Four M5 countersunk screws hold a parcel robot's ABS tray to a metal plate. Clamped directly, the plastic would creep and the screws would work loose. A small insert is needed at each screw.

- The tray's upper surface lies 4.0 above the plate.
- The tray has a boss of 17 diameter at each screw; the insert must stay within it.
- The hole through the boss is 9.94 in diameter, with a recess at the top 13.2 across and 1.5 deep.
- Screw: ISO 10642 M5, with its head not above the tray's surface, as parcels slide there.
- The insert takes the screw's whole clamp load, about 3 kN.
- It holds the tray down against 110 N in a quick tipping stroke, with no more than 3 MPa on the ABS.
- It stays in the tray when the tray is taken off.
- 16,000 a year.

The clamp load has to run from screw head to plate through metal. So the insert is a sleeve exactly 4.0 mm long, standing on the plate, turned from aluminium 6061-T6 bar.

The body is 10 mm across with a 5.5 mm hole. Inside its chamfer the foot has 46 mm², so 3 kN gives 66 MPa. It is pressed into the tray and stays there; a 0.3 mm chamfer at the foot starts it.

A flange at the top, 13 mm across and 1.5 thick, holds the plastic down. Its ring outside the body is 54 mm², and 110 N gives 2 MPa on the ABS.

The 90 degree countersink opens to 11.2 mm, so the screw head lies flush. It leaves 0.9 mm of flange round it. The flange stays well inside the 17 mm boss.

The model, in CadQuery:

```python
"""Tray sleeve. It is pressed into the tray's floor, and stands on the carrier; Z = 0 is its top."""

import cadquery as cq

TRAY_FLOOR = 149
SUNK_HOLE = (5.5, 11.2)
SLEEVE_D = 10
SLEEVE_FLANGE = (13, 1.5)
CARRIER_T = 6
CARRIER_Z = 139
SLEEVE_L = TRAY_FLOOR - CARRIER_Z - CARRIER_T

flange = cq.Workplane("XY").circle(SLEEVE_FLANGE[0] / 2).extrude(-SLEEVE_FLANGE[1])

result = (
    cq.Workplane("XY")
    .circle(SLEEVE_D / 2)
    .extrude(-SLEEVE_L)
    .faces("<Z")
    .edges()
    .chamfer(0.3)
    .union(flange)
    .faces(">Z")
    .workplane(origin=(0, 0, 0))
    .cskHole(SUNK_HOLE[0], SUNK_HOLE[1], 90)
)
```
